This part carries the stator and both bearings of a drone's outrunner motor. Heights are from the seat it stands on.

- The seat is a flat strip 50 mm wide, along the line from the axis to the leads. It has a centring recess, 28 mm wide and 1.3 mm deep, and four 4.5 mm holes on a 35 mm circle, at 45° to that line, for M4 screws from below.
- The stator's bore is 44 mm, and its stack runs from 9 to 29 mm. The coils reach down to 6.5 mm.
- Two bearings, 12 x 24 x 6, occupy 5 to 11 mm and 26 to 32 mm. The lower one goes in from below, the upper one from above.
- The spinning ring is 86.6 mm inside and starts at 6 mm.
- Three 3.6 mm leads, 5.6 mm apart in a row, come up 28.5 mm from the axis. Cooling air must pass too.

Torque reaches 5 N m and thrust 150 N, at up to 4,500 rpm, in light rain. We need 900 a year.

Bearings, stator and pilot must run true to one another, so they are turned as one stepped hub in 6061.

The bearing seats are 23.99 mm, a light press. Between them the bore narrows to 21 mm, and its two shoulders set the bearings' places.

The stator slides onto a 43.94 mm land, which leaves 0.03 mm all round for adhesive, and rests on a 47 mm shoulder. The bond has an easy life: 5 N m / 0.022 m = 227 N over 2,760 mm², or 0.08 MPa.

The foot is a flange 74 mm across and 4 mm thick, 2.5 mm below the coils. Six slots of 20 x 8 mm are milled through it, 28.5 mm from the axis. One passes the leads, and the four that reach past the seat's edges let air in.

The M4 threads are 7.5 mm deep and lie in the thick hub, where 3.5 mm of metal separates them from the lower bearing.

The model, in CadQuery:

```python
"""Motor base."""

import math
import cadquery as cq

PITCHES = {3: 0.5, 4: 0.7, 5: 0.8}
PHASE_X = 28.5
STATOR_BORE = 44
STACK_FROM = 9
STACK_H = 20
BASE_D, BASE_T, BASE_SHOULDER, BASE_BOSS, BASE_H, BASE_BORE = 74, 4, 47, 30, 32, 21
PILOT_D = 28
PILOT_H = 1
FOOT_PCD, FOOT_TAP = 35, 7.5  # motor foot, 4 x M4
VENTS, VENT_L, VENT_W = 6, 20, 8
BEARING_D = 24
BEARING_W = 6
BEARING_Z = (5, 26)
BEARING_TIGHT = 0.01


def polar(r, angle):
    return r * math.cos(math.radians(angle)), r * math.sin(math.radians(angle))


def bolt_circle(pcd):
    return [polar(pcd / 2, 45 + 90 * i) for i in range(4)]


def tapped(points, d, depth):
    """A blind thread, with its core drilled two pitches deeper."""
    holes = cq.Workplane("XY").pushPoints(points)
    thread = holes.circle(d / 2).extrude(depth)
    core = cq.Workplane("XY").pushPoints(points).circle((d - PITCHES[d]) / 2).extrude(depth + 2 * PITCHES[d])
    return thread.union(core)


STACK_TO = STACK_FROM + STACK_H
BASE_HUB = STATOR_BORE - 0.06  # bond line for the stator
BASE_OUTSIDE = [(PILOT_D / 2 - 0.33, -PILOT_H), (PILOT_D / 2 - 0.03, 0.3 - PILOT_H), (PILOT_D / 2 - 0.03, 0), (BASE_D / 2, 0), (BASE_D / 2, BASE_T - 0.5), (BASE_D / 2 - 0.5, BASE_T),
                (BASE_SHOULDER / 2, BASE_T), (BASE_SHOULDER / 2, STACK_FROM), (BASE_HUB / 2, STACK_FROM), (BASE_HUB / 2, STACK_TO - 0.6), (BASE_HUB / 2 - 0.6, STACK_TO),
                (BASE_BOSS / 2, STACK_TO), (BASE_BOSS / 2, BASE_H)]
RACE_R = (BEARING_D - BEARING_TIGHT) / 2
BASE_INSIDE = [(RACE_R + 0.4, BASE_H), (RACE_R, BASE_H - 0.4), (RACE_R, BEARING_Z[1]), (BASE_BORE / 2, BEARING_Z[1]), (BASE_BORE / 2, BEARING_Z[0] + BEARING_W),
               (RACE_R, BEARING_Z[0] + BEARING_W), (RACE_R, 0.4 - PILOT_H), (RACE_R + 0.4, -PILOT_H)]

base = cq.Workplane("XZ").polyline(BASE_OUTSIDE + BASE_INSIDE).close().revolve(360, (0, 0, 0), (0, 1, 0))
vents = cq.Workplane("XY").polarArray(PHASE_X, 0, 360, VENTS).slot2D(VENT_L, VENT_W, 90).extrude(BASE_T)
base = base.cut(vents).cut(tapped(bolt_circle(FOOT_PCD), 4, FOOT_TAP))

result = base
```
